The raised cover on an oven's hood needs its front wall, the side that the operator sees.

The cover's roof and ends are a folded strip. Its outside is 760 long and 60 high, with the two upper corners bevelled 25 mm at 45°. Your wall closes the strip's front edge, with its outer face 100 mm ahead of the cover's centre line.

Below it is the hood's flat top, 1.2 mm thick. This has four slots, 22 long and 2 wide before painting, at 100 and 300 mm either way from the middle. They are centred 99.4 mm ahead of the centre line. Behind the cover, four screws hold its rear edge down; no screws should show in front.

The whole cover weighs about 3 kg and must not shift when the hood leans back 45°. The cover is lifted off for service of the fan motors, where the hood's top may reach 94 °C in use. We build 400 ovens a year.

With screws allowed only at the rear, the front edge must locate itself. The wall therefore has four tabs on its lower edge that drop into the hood's slots. The fitter sets the tabs in, then drives the rear screws.

Each tab is 20 wide and reaches 5 mm down, so it passes the 1.2 mm top by 3.8 mm. In the bare slot it has 1 mm at each end and 0.4 mm on each face, which leaves room for paint on both parts.

With the hood at 45°, the cover pulls along the slope with 3 x 9.81 x sin 45° = 21 N. Even if the tabs took all of it, that is about 5 N each.

The wall is flat 1.2 mm DC01, laser-cut to the strip's outline. It is welded to the strip's edge and powder-coated with the finished cover. It has no folds, and no openings on the operator's side.

The part in OpenSCAD (millimetres):

```openscad
// Cover front. Its outer face is on y = 0, 100 ahead of the cover's centre line; the hood's top is at z = 0.

$fn = 96;

SKIN = 1.2;  // painted panels
COVER_L = 760;
COVER_H = 60;
COVER_CHAMFER = 25;
COVER_TAB = 20;
COVER_FIX_XS = [-300, -100, 100, 300];

COVER_PROFILE = [
    [COVER_L / 2, 0],
    [COVER_L / 2, COVER_H - COVER_CHAMFER],
    [COVER_L / 2 - COVER_CHAMFER, COVER_H],
    [COVER_CHAMFER - COVER_L / 2, COVER_H],
    [-COVER_L / 2, COVER_H - COVER_CHAMFER],
    [-COVER_L / 2, 0]
];

module rounded_rectangle(size, radius) {
    offset(r = radius)
        square([size[0] - 2 * radius, size[1] - 2 * radius], center = true);
}

module front() {
    translate([0, SKIN, 0])
        rotate([90, 0, 0])
            linear_extrude(height = SKIN)
                union() {
                    polygon(COVER_PROFILE);
                    // tabs into the hood
                    for (x = COVER_FIX_XS)
                        translate([x, 0])
                            rounded_rectangle([COVER_TAB, 10], 2);
                }
}

front();
```
